A drone motor, 44.5 mm in diameter, needs a seat on the open end of its housing. The motor has four M3 threads on a 25 mm circle, at 45° to the arm. Taking the motor's axis as origin and x outward along the arm, the housing's end spans x = -31 to 26 and y = ±24 mm. It has M2.5 threads at (-26.5, ±15) and (21.5, ±13.5). The motor's leads end in an MR30 plug that must pass into the housing on the arm's side. The motor pulls with 22 N and twists with 0.45 N m. For service, seat and motor come off together. Eight go into each craft, 2,400 a year.

The loads are small: 0.45 N m on four screws at 12.5 mm radius is 9 N each. A flat plate is enough, routed from 1.5 mm 7075 sheet with the housing's own outline, so it also closes the housing.

The motor is screwed on from behind, through 3.2 holes. The plate is then fixed from outside with four M2.5 screws, whose heads clear the motor's rim by 0.9 mm at the nearest. So one can take off plate and motor together without loosening the motor.

A slot of 6.5 x 14.5 mm, centred 14.5 mm from the axis toward the arm, passes the plug without cutting it off the leads. Its edges are broken, and the leads wear a sleeve there. The middle has an 8 mm hole.

The part in build123d (millimetres):

```python
"""Motor seat."""

import math
from build123d import *

def cos(angle):
    return math.cos(math.radians(angle))


def sin(angle):
    return math.sin(math.radians(angle))


def polar(start, length, angle):
    return (start[0] + length * cos(angle), start[1] + length * sin(angle))


CLEAR = {2: 2.2, 2.5: 2.7, 3: 3.2, 4: 4.3}
SHEET = 1.5
LEAD_HOLE_X = -14.5
POD_HALF = 24
POD_ROOT = -31
POD_OUTLINE = [(POD_ROOT, 18.5, 3), (-8, POD_HALF, 20), (12, POD_HALF, 10), (26, 16, 4)]
POD_SCREWS = [(-26.5, 15), (21.5, 13.5)]
MOTOR_PCD = 25
CORNER_R = 1.5
SEAT_BORE = 8


def whole(half, about="y"):
    """A closed outline from one half."""
    return [*half, *[((-x, y, r) if about == "y" else (x, -y, r)) for x, y, r in reversed(half)]]


SEAT_SCREWS = [(x, s * y) for x, y in POD_SCREWS for s in (1, -1)]
MOTOR_SCREWS = [polar((0, 0), MOTOR_PCD / 2, 45 + 90 * k) for k in range(4)]


def rounded(corners):
    """A sketch through corners (x, y, radius)."""
    with BuildSketch() as shape:
        Polygon(*[c[:2] for c in corners], align=None)
        for x, y, radius in corners:
            if radius:
                fillet(shape.vertices().sort_by_distance((x, y, 0))[0], radius)
    face = shape.sketch.face()
    return face if face.normal_at().Z > 0 else -face


def cut_holes(points, d):
    with Locations(*points):
        Circle(d / 2, mode=Mode.SUBTRACT)


def cut_slots(slots):
    for x, y, width, length in slots:
        with Locations((x, y)):
            RectangleRounded(width, length, CORNER_R, mode=Mode.SUBTRACT)


with BuildPart() as plate:
    with BuildSketch():
        add(rounded(whole(POD_OUTLINE, "x")))
        cut_holes(MOTOR_SCREWS, CLEAR[3])
        cut_holes(SEAT_SCREWS, CLEAR[2.5])
        cut_holes([(0, 0)], SEAT_BORE)
        cut_slots([(LEAD_HOLE_X, 0, 6.5, 14.5)])  # passes an MR30 plug
    extrude(amount=SHEET)

result = plate.part
```
